The coils of an RF matching unit hang below flat copper straps. At each coil terminal something must hold the two apart and pass the current.

Datum: the strap's underside.

- An M4 screw runs up through the coil's lead and the strap into a ceramic insulator.
- The lead ends in a flat, 12 mm wide and 2 mm thick, with a 4.5 mm hole.
- The winding rises 3 mm above the flat's upper face and reaches 55 mm below it.
- Capacitors lie 78.5 mm below the datum.
- At least 8 mm of air must remain between winding and strap, and between winding and capacitors.
- Current is 38.7 A rms at 13.56 MHz, at up to 4.6 kV peak.
- The coil may run near 100 °C (estimate, to be tested).
- Clean-room air; nothing may flake. We use 1,200 a year.

The two air gaps set the length. Winding to strap needs at least 8 + 3 = 11 mm, and winding to capacitors allows at most 78.5 - 55 - 8 = 15.5 mm. At 12 mm the spacer leaves 9 mm above the winding and 11.5 mm below it.

It sits in the current path, so it is copper, silvered for good contact at both faces. At 13.56 MHz the current runs over the outside. A 12 mm diameter gives it 38 mm of perimeter and covers the full width of the coil's flat. A round shape also has no upright corners to start corona at 4.6 kV.

The 4.5 mm bore lets the M4 screw pass and clamp flat, spacer and strap in one stack. The part is a plain turned sleeve, the same at both ends, so it cannot be fitted the wrong way round.

The part in CadQuery (millimetres):

```python
"""Coil spacer. z = 0 is the end against the strap's underside; z runs down to the coil's flat."""

import cadquery as cq

CLEAR = {2: 2.4, 2.5: 2.9, 3: 3.4, 4: 4.5, 5: 5.5, 6: 6.6}
SPACER_D, SPACER = 12, 12

outside = SPACER_D
inside = CLEAR[4]
length = SPACER

result = cq.Workplane("XY").circle(outside / 2).circle(inside / 2).extrude(length)
```
